- The lowest key of a thumb piano: C4, 261.6 Hz, plucked by a thumb that presses its end down and slips off.
- Datum: the saddle rod it rings from. A fixed edge presses it down 19.25 mm behind the rod, and a backstop supports it from below at 35.5 mm. Together they bow it by 1.3 mm.
- It passes through a window 4.2 mm wide and 2.4 mm high.
- The clamp can take 50 N from this key.
- Pitch in Hz is 790,000 x thickness / (free length + 3.3)², in mm, for steel, aluminium and titanium alike.
- Must survive 8 N near the tip.
- Tuned by tapping it lengthwise, at least a semitone either way, with its tail still on the backstop.
- Room: 60 mm ahead of the rod, 50 mm behind.
- Damp bare thumbs; 30,000 a year.

Thickness comes first, because clamp force grows with its cube. At 3.8 mm wide, 0.8 mm strip bowed by 1.3 mm needs 47 N; 1.0 mm would need 92 N. The pitch formula then asks for 45.9 mm ahead of the rod.

A total of 87 mm leaves 41.1 mm behind, 5.6 mm past the backstop. A semitone down uses only 1.4 mm of that.

Clamping stresses the steel to 1,030 MPa, and an 8 N pluck raises that to about 1,260 MPa under the edge. The steel must be hard spring strip, good for about 1,440 MPa, to spring back from this.

The last 6 mm turns down by 25 degrees so the thumb slides off. The bend's inside radius is 4 mm, five thicknesses, which hard strip can take. Corners are rounded to 1.8 mm, making both ends almost half-round.

It is stamped, bent, tumbled and chrome plated against sweat, then baked so that hydrogen from plating cannot embrittle it.

CAD program (CadQuery, mm):

```python
"""Tine C4. The origin is under the rear end; the tip points to -Y and turns down."""

from math import cos, radians, sin
import cadquery as cq

TINE_LENGTHS = [87, 83, 81, 75, 71, 67, 64, 61, 59]
TINE_W = 3.8
TINE_END_R = 1.8
TIP_L = 6
TINE_T, TIP_ANGLE, TIP_R = 0.8, 25, 4
length = TINE_LENGTHS[0]

knee_r = TIP_R + TINE_T / 2
blade = length - TIP_L - radians(TIP_ANGLE) * knee_r
knee_y, knee_z = sin(radians(TIP_ANGLE)), 1 - cos(radians(TIP_ANGLE))
top_r = TIP_R + TINE_T

tine = (
    cq.Workplane("YZ")
    .lineTo(-blade, 0)
    .tangentArcPoint((-TIP_R * knee_y, -TIP_R * knee_z))
    .polarLine(TIP_L, 180 + TIP_ANGLE)
    .polarLine(TINE_T, 90 + TIP_ANGLE)
    .polarLine(TIP_L, TIP_ANGLE)
    .tangentArcPoint((top_r * knee_y, top_r * knee_z))
    .lineTo(0, TINE_T)
    .close()
    .extrude(TINE_W / 2, both=True)
    .edges()
    .filter(lambda edge: abs(edge.Length() - TINE_T) < 0.01)
    .fillet(TINE_END_R)
)

result = tine
```
